The free-running wheel at the tip of a robot's tracked arm guides the track round its end. With z = 0 at the track's middle, these are its neighbours:

- The track is a corded belt with round teeth of 3 mm pitch, 25 mm wide and 408 mm long. It also runs round a 46-tooth wheel 135 mm away. Its back lies 0.8 mm outside the pitch line, and pads there add 2 mm of tread.
- Two ball bearings, 8 x 16 x 5 mm, have their outer faces at z = 19 and z = −21.5. Their outer rings are 13.4 mm inside.
- A fork stands at z = 20 and z = −22.5, and 29 mm behind the axis. The wheel moves 5 mm toward it when the track is changed.

The track pulls with 40 N, and the ground pushes with 24 N. Side loads come from turning on rubble. The yearly need is four.

Belt length settles the tooth count: 408 − 2 × 135 = 138 mm, or 46 teeth, the same as the other wheel. Teeth, flanges and spokes come in one PETG print, stood on its outer flange. The two bearing seats are then bored to 15.92 mm for a press fit. Between them a 14.2 mm bore leaves a shoulder that touches the outer rings only.

Flanges 47 mm across keep the track on when the robot turns. They stand 0.7 mm above the belt's back and stay 1.3 mm below the tread, so the pads still do the gripping. With the wheel fully back they clear the fork by 0.5 mm. Their inner sides slope, which leads the belt in and prints without support.

Six pockets lighten the wheel between spokes 1.75 mm thick. They leave 2 mm round the bearing seats and 1.8 mm under the tooth grooves. Their closed ends are pointed, so they need no support either.

The model, in CadQuery:

```python
"""Idler wheel."""

import math
import cadquery as cq

PRESS = 0.08  # a bearing's seat in PETG is bored this much under its size
LEAD_IN = 0.5
B688 = (8, 16, 5, 10.6, 13.4)
TOOTH_PITCH, TOOTH_LAND, TOOTH_R, TOOTH_SINK, TOOTH_PLAY = 3, 0.38, 0.9, 0.2, 0.15  # round-tooth 3M profile
WHEEL_TEETH = 46
WHEEL_R = WHEEL_TEETH * TOOTH_PITCH / (2 * math.pi)
TRACK_W = 25
TRACK_PLAY = 0.5
DRUM_HALF, FLANGE_D, FLANGE_T = 14, 47, 5
WHEEL_HALF = DRUM_HALF + FLANGE_T
WHEEL_POCKET, SPOKES, SPOKE_T, WHEEL_BORE = (10, 18.5), 6, 1.75, 14.2
PULLEY_LIP = 1.5
IDLER_END = -WHEEL_HALF - 2.5  # the idler is wider on its inner side


def turned(profile):
    """A body of revolution about z, from (radius, z) corners."""
    return cq.Workplane("XZ").polyline(profile).close().revolve(360, (0, 0, 0), (0, 1, 0))


def grooves(teeth, pitch_r, phase, z0, z1):
    r = pitch_r - TOOTH_LAND - TOOTH_SINK
    return (
        cq.Workplane("XY", origin=(0, 0, z0))
        .polarArray(r, 90 + phase * 360 / teeth, 360, teeth)
        .circle(TOOTH_R + TOOTH_PLAY)
        .extrude(z1 - z0)
    )


drum, rim = WHEEL_R - TOOTH_LAND, FLANGE_D / 2
end, seat = IDLER_END, (B688[1] - PRESS) / 2
heel, toe, floor = TRACK_W / 2 + TRACK_PLAY, end + FLANGE_T + 1, WHEEL_HALF - B688[2]
outside = [(0, WHEEL_HALF), (rim, WHEEL_HALF), (rim, DRUM_HALF), (drum, heel), (drum, toe), (rim, toe - PULLEY_LIP), (rim, end), (0, end)]
bore = [(0, WHEEL_HALF), (seat + LEAD_IN, WHEEL_HALF), (seat, WHEEL_HALF - LEAD_IN), (seat, floor), (WHEEL_BORE / 2, floor),
        (WHEEL_BORE / 2, end + B688[2]), (seat, end + B688[2]), (seat, end + LEAD_IN), (seat + LEAD_IN, end), (0, end)]

r0, r1 = WHEEL_POCKET
ridge = -DRUM_HALF - 2
spokes = cq.Workplane("XY").polarArray(r1, 15, 360, SPOKES).box(2 * r1, SPOKE_T, 3 * WHEEL_HALF)
# pockets between the spokes, with pointed roofs
pockets = turned(
    [(r0, WHEEL_HALF), (r1, WHEEL_HALF), (r1, ridge + (r1 - r0) / 2), ((r0 + r1) / 2, ridge), (r0, ridge + (r1 - r0) / 2)]
).cut(spokes)

result = (
    turned(outside)
    .cut(turned(bore))
    .cut(pockets)
    .cut(grooves(WHEEL_TEETH, WHEEL_R, 0.5, toe, heel))
)
```
